Six struts hold a gas turbine's rear bearing hub in the middle of its exhaust casing. Design one strut that fits all six places; we need 72 a year.

Measured from the shaft axis, the strut runs from the hub's outside at radius 1,010 mm to the casing's bore at radius 2,060 mm. Hub and casing are of cast steel. The bearing loads the hub with 515 kN downward, or 773 kN in carriage.

The lowest strut also brings the bearing its oil. The feed passage in hub and casing is 40 mm wide and lies on the strut's centreline. Two drains open 140 mm ahead of it and behind it, and need 70 mm each.

A sheet shield surrounds the strut and keeps off exhaust gas at 630 °C. Its inside is a slot with round ends, 585 mm along the shaft and 166.6 mm wide. It must slide along the strut as it heats and be kept central by it. Cooling air has to flow down between the two.

Since one form must serve all six places, every strut has the oil passages, though only the lowest carries oil. The two drains, 70 mm wide and 140 mm to each side, are cored in the casting. The 40 mm feed in the middle is drilled: a core so thin and 1,050 mm long, with 63 mm of steel on each flank, would bend, and its sand would burn on where the bearing's oil has to pass. Cast steel can be welded to the hub and the casing. The foam pattern is used once, and the ends are turned to radii of 1,010 and 2,060 mm.

The section is a lens, cast 590 x 170 mm. Inside a slot-shaped shield it leaves room toward both ends for the cooling air. The flanks are then milled to 166 mm, and the nose and tail to 581 mm. That gives the shield flat lands to slide on, with about 0.3 mm of play at the flanks and at the corners of the nose and tail. Those corners end on the cast flanks, and 1.4 mm too much there would use up the play, so they are ground to a gauge of the shield's inside.

Strength is ample. More than 60,000 mm² of steel is left beside the passages, so one strut carrying the whole 773 kN would see under 13 MPa. The oil passages and the shield set the size.

The model, in OpenSCAD:

```openscad
// Exhaust strut.

$fn = 96;

SIDES = [-1, 1];
eps = 1;

EXHAUST_BORE_R = 2060;
DRUM_R = 1010;
EXHAUST_STRUT = [600, 170];
STRUT_FEED_D = 40;
STRUT_DRAIN_X = 140;
STRUT_DRAIN_D = 70;
// a strut's flanks, nose and tail are milled, for its shield to slide on
STRUT_AHEAD = 5.5;
STRUT_LANDS = 166;
STRUT_ENDS = [-291, 290];

// Points of the arc from a through b towards c, without c itself.
function arc(a, b, c, steps = 96) =
    let (
        u = b - a,
        v = c - a,
        centre = a + [v.y * (u * u) - u.y * (v * v), u.x * (v * v) - v.x * (u * u)]
                     / (2 * (u.x * v.y - u.y * v.x)),
        p = a - centre,
        q = c - centre,
        start = atan2(p.y, p.x),
        sweep = atan2(p.x * q.y - p.y * q.x, p * q)
    )
    [for (i = [0 : steps - 1])
        centre + norm(p) * [cos(start + sweep * i / steps), sin(start + sweep * i / steps)]];

// Two arcs, a round nose toward +x and a blunt tail.
module airfoil(chord, thick) {
    nose = thick / 5;
    tail = max(thick / 14, 0.6);
    half = thick / 2;
    front = chord / 2 - nose;
    rear = -chord / 2;
    back = [front, nose];
    belly = [front, -nose];
    polygon(concat(
        arc(back, [0, half], [rear, tail]),
        [[rear, tail]],
        arc([rear, -tail], [0, -half], belly),
        arc(belly, [front + 0.7 * nose, 0], back)
    ));
}

// A cylinder about the shaft.
module drum(r, length) {
    rotate([0, 90, 0])
        cylinder(r = r, h = length, center = true, $fn = 720);
}

// An upright strut of lens section that fills the room between two walls.
module strut() {
    difference() {
        intersection() {
            linear_extrude(EXHAUST_BORE_R + 10)
                intersection() {
                    translate([STRUT_AHEAD, 0])
                        airfoil(EXHAUST_STRUT[0], EXHAUST_STRUT[1]);
                    translate([STRUT_ENDS[0], -STRUT_LANDS / 2])
                        square([STRUT_ENDS[1] - STRUT_ENDS[0], STRUT_LANDS]);
                }
            drum(EXHAUST_BORE_R, 800);
        }
        drum(DRUM_R, 800 + 2 * eps);
    }
}

// The oil feed is drilled and the two drains are cored; only the bottom strut carries oil.
difference() {
    strut();
    top = EXHAUST_BORE_R + 20;
    cylinder(d = STRUT_FEED_D, h = top);
    for (way = SIDES)
        translate([way * STRUT_DRAIN_X, 0, 0])
            cylinder(d = STRUT_DRAIN_D, h = top);
}
```
